A small lever pushes a robot vacuum's bumper forward and reports a touch. Each robot has one on the right and one on the left, mirrored; one part for both would save a mould. That makes 200,000 a year.

Datum: the pivot's axis at mid-height; x outboard, y rearward.

- Pivot: an upright ABS post, 4.4 across and 4.5 at its foot, with 6.2 between shoulder and washer.
- Bumper: its ABS inner face is an arc of radius 162.3, centred at (-34, 138). Touch it 30 to 40 outboard. It moves 4 rearward.
- Spring: 5 outside, 4.2 inside, at x 21. It seats at y 14.8, should be 13 long at rest, and then pushes with 1.6 N, rising to 2.4 N.
- Light barrier: a slot 3 high at mid-height, from y 17 to 24.5, its beam at x 0, y 19. It must be blocked at rest and free after 1 to 2 of bumper travel.

There is no lubrication, and dust gets in.

Acetal slides dry on the ABS post and bumper, and at this number the lever is moulded. It is symmetrical about its middle plane, where the mould parts, so turned over it serves the other side.

The hub is 6 high in the 6.2 gap, with a 4.7 bore that swings freely on the post. The arm is 3.6 thick and ends in a round nose of radius 3, 36 outboard and 5.1 ahead of the pivot, where it meets the bumper's arc. The arc leans 26 degrees there, so the force between them acts 30 from the pivot: the spring gives 1.6 x 21 / 30 = 1.1 N, of which 1.0 N pushes the bumper forward. A hole through the nose avoids a thick lump.

A pip, 3.4 at its tip, centres the spring.

The flag reaches 23 rearward and thins to 1.4 inside the slot, 0.8 clear above and below. Natural or white acetal this thin lets part of the barrier's infrared light through, and the beam might not count as blocked; the lever must be moulded in acetal coloured with carbon black. Its outboard edge lies 0.8 beyond the beam. At radius 19 it passes the beam once the nose has moved 0.8 x 36 / 19 = 1.5; on the leaning arc that takes 0.8 x 30 / (19 x cos 26°) = 1.4 of bumper travel.

The part in build123d (millimetres):

```python
"""Paddle. The nose bears on the bumper, the flag lies in the light barrier; turned over, it serves the left side."""

from math import radians, sqrt, tan
from build123d import *

WALL = 2.5
DRAFT = 1
LOW_DRAFT = 0.5
SMALL_BOSS_D = 4.4
BUMPER_R = 165
BUMPER_Z = 18.7
PADDLE_X, PADDLE_Y, PADDLE_Z, PADDLE_H, PADDLE_L, PADDLE_NOSE_R = 34, -138, 34, 6, 36, 3
PADDLE_SPRING_X = 21
PADDLE_PAD = 1.8
FLAG_X = (-2.2, 0.8)  # the flag clears the beam after 1.5 of the nose's travel


def lean(height, draft=LOW_DRAFT):
    return abs(height) * tan(radians(draft))


def bumper_inside(z):
    return BUMPER_R - WALL - lean(z - BUMPER_Z)


PADDLE_NOSE_Y = -sqrt((bumper_inside(PADDLE_Z + PADDLE_H / 2) - PADDLE_NOSE_R) ** 2 - (PADDLE_X + PADDLE_L) ** 2) - PADDLE_Y


def prism(face, height, draft, root, tip):
    """A drafted body on that face, rounded at its tip. At its root it blends into a sole, which lies in the wall that carries it."""
    with BuildPart(mode=Mode.PRIVATE) as body:
        extrude(face, height, dir=(0, 0, 1), taper=draft)
        if tip:
            fillet(body.edges().group_by(Axis.Z)[-1], tip)
        if root:
            extrude(Face(face.outer_wire().offset_2d(root + 0.1, Kind.INTERSECTION)), 0.2, dir=(0, 0, -1))
            fillet(body.faces().filter_by(Plane.XY).sort_by(Axis.Z)[1].inner_wires()[0].edges(), root)
    return body.part


def drafted(sketch, z0, z1, draft=DRAFT, mode=Mode.ADD, on=Plane.XY, root=0, tip=0):
    """Extrudes a sketch from z0 up or down to z1; it narrows by its draft. root and tip are its blends at z0 and z1."""
    bodies = [prism(face, abs(z1 - z0), draft, root, tip) for face in sketch.faces()]
    add([on * Pos(Z=z0) * (body if z1 > z0 else body.mirror(Plane.XY)) for body in bodies], mode=mode)


def blocks(boxes, z0, z1, r=0, draft=DRAFT, mode=Mode.ADD, on=Plane.XY, root=0, tip=0):
    """Drafted walls, ribs or pockets, each given as x0, x1, y0, y1 at z0."""
    plans = []
    for x0, x1, y0, y1 in boxes:
        with BuildSketch(mode=Mode.PRIVATE) as plan:
            with Locations(((x0 + x1) / 2, (y0 + y1) / 2)):
                RectangleRounded(abs(x1 - x0), abs(y1 - y0), r) if r else Rectangle(abs(x1 - x0), abs(y1 - y0))
        plans.append(plan.sketch.face())
    drafted(Sketch(plans), z0, z1, draft, mode, on, root, tip)


def turned(profile, at=((0, 0),), mode=Mode.ADD, on=Plane.XY):
    """Revolves a profile of (radius, z) about an upright axis at each point; a third number blends that corner."""
    with BuildSketch(Plane.XZ, mode=Mode.PRIVATE) as section:
        Polygon(*[corner[:2] for corner in profile], align=None)
        for r, z, blend in (corner for corner in profile if len(corner) == 3 and corner[2]):
            fillet(section.vertices().sort_by_distance((r, z, 0))[0], blend)
    body = revolve(section.sketch, Axis.Z, mode=Mode.PRIVATE)
    add([on * Pos(*p) * body for p in at], mode=mode)


def posts(at, z0, z1, d, draft=LOW_DRAFT, mode=Mode.ADD, on=Plane.XY, root=0, tip=0):
    """Round bosses from their root z0 to their free end z1, where they are d across. root and tip are their blends."""
    r, sole = d / 2 + lean(z1 - z0, draft), z0 - 0.2 if z1 > z0 else z0 + 0.2
    foot = [(0, sole), (r + root + 0.1, sole), (r + root + 0.1, z0)] if root else [(0, z0)]
    turned([*foot, (r, z0, root), (d / 2, z1, tip), (0, z1)], at, mode, on)


with BuildPart() as paddle:
    with BuildSketch() as lever:
        Circle(4.3)
        Polygon((0, -1.8), (PADDLE_SPRING_X + 3, -1.8), (PADDLE_L, PADDLE_NOSE_Y - 1.8), (PADDLE_L, PADDLE_NOSE_Y + 1.8), (PADDLE_SPRING_X + 4, PADDLE_PAD), (0, PADDLE_PAD), align=None)
        with Locations((FLAG_X[0], 0)):
            Rectangle(FLAG_X[1] - FLAG_X[0], 14, align=(Align.MIN, Align.MIN))
        with Locations((PADDLE_L, PADDLE_NOSE_Y)):
            Circle(PADDLE_NOSE_R)
            Circle(1.2, mode=Mode.SUBTRACT)
        Circle(SMALL_BOSS_D / 2 + 0.15, mode=Mode.SUBTRACT)
    extrude(amount=PADDLE_H / 2, both=True)
    blocks([(*FLAG_X, 13, 23)], -0.7, 0.7, 0, 0)
    posts([(PADDLE_SPRING_X, 0)], -1, -PADDLE_PAD - 2.5, 3.4, 5, on=Plane.XZ)  # spring pip

result = paddle.part
```
